- One of two side members of a frame that carries antennas on two vehicles; 200 a year, with no money for dies.
- Datum: the middle of its length.
- The vehicles bear the frame at 612 mm each side. Four crosswise members bolt on below at -800, -480, 424 and 800 mm, with M6 brackets that may need moving.
- Four short members, 40 mm square with an M8 thread in the end, butt against its inner side at -840, -320, 255 and 840 mm. Their fastenings must not stand proud of the outer side.
- Load: at most 2.9 kN on this member, in two equal parts near -326 and 281 mm.
- The frame is 1,720 mm long and is lifted by hand when empty.
- Indoors; hire customers knock it about.

Brackets that may move ask for slots, so I saw this rail from standard 40 x 40 profile with 8 mm slots, in 6063-T6. No die is needed, and a bent rail is replaced from stock. It weighs about 3.6 kg.

The worst bending is near 281 mm: about 1,420 N × 331 mm = 470 N·m. The section modulus is about 5,900 mm³, so the stress is 80 MPa, around half the yield strength. The price of the light section is some 10 mm of sag at that full load.

The short members are held from outside by M8 screws. At each of the four places I mill a 14 mm seat down to the floor of the slot, 12.5 mm deep, and a 9 mm hole through the rest. The 8 mm screw head then lies 4.5 mm below the surface. Anodising comes last, so the cut edges are covered too.

The part in CadQuery (millimetres):

```python
"""Long rail. The screws of the short rails are sunk to the floor of the slot on +x."""

import cadquery as cq

RAIL, RAIL_R, RAIL_BORE = 40, 3, 6.8  # 40 x 40 profile with 8 mm slots
SLOT, SLOT_LIP, SLOT_W, SLOT_DEEP = 8, 4.5, 20, 12.5
FRAME_L = 1720
END_RAIL_X = (FRAME_L - RAIL) / 2
RUNG_X = (-END_RAIL_X, -320, 255, END_RAIL_X)
RUNG_SEAT = 14
CLEAR = {3: 3.4, 4: 4.5, 5: 5.5, 6: 6.6, 8: 9, 12: 13.5}  # clearance holes


def mirrored(half):
    """A whole outline from its right half."""
    return [*half, *[(-x, y) for x, y in reversed(half)]]


def rail(length):
    h, floor = RAIL / 2, RAIL / 2 - SLOT_DEEP
    lip = [(SLOT / 2, h), (SLOT / 2, h - SLOT_LIP), (SLOT_W / 2, h - SLOT_LIP), (SLOT_W / 2, floor + 5), (SLOT_W / 2 - 5, floor)]
    end = cq.Workplane("XY", origin=(0, 0, -length / 2))
    slot = end.polyline(mirrored(lip)).close().extrude(length)
    hollows = cq.Sketch().rarray(30, 30, 2, 2).rect(5, 5).reset().vertices().fillet(1)

    profile = cq.Workplane("XY").box(RAIL, RAIL, length).edges("|Z").fillet(RAIL_R)
    for k in range(4):
        profile = profile.cut(slot.rotate((0, 0, 0), (0, 0, 1), 90 * k))
    return (
        profile
        .cut(end.placeSketch(hollows).extrude(length))
        .cut(end.circle(RAIL_BORE / 2).extrude(length))
    )


screws = cq.Workplane("YZ", origin=(RAIL / 2 - SLOT_DEEP, 0, 0)).pushPoints([(0, z) for z in RUNG_X])

result = (
    rail(FRAME_L)
    .cut(screws.circle(RUNG_SEAT / 2).extrude(SLOT_DEEP))
    .cut(screws.circle(CLEAR[8] / 2).extrude(-RAIL))
)
```
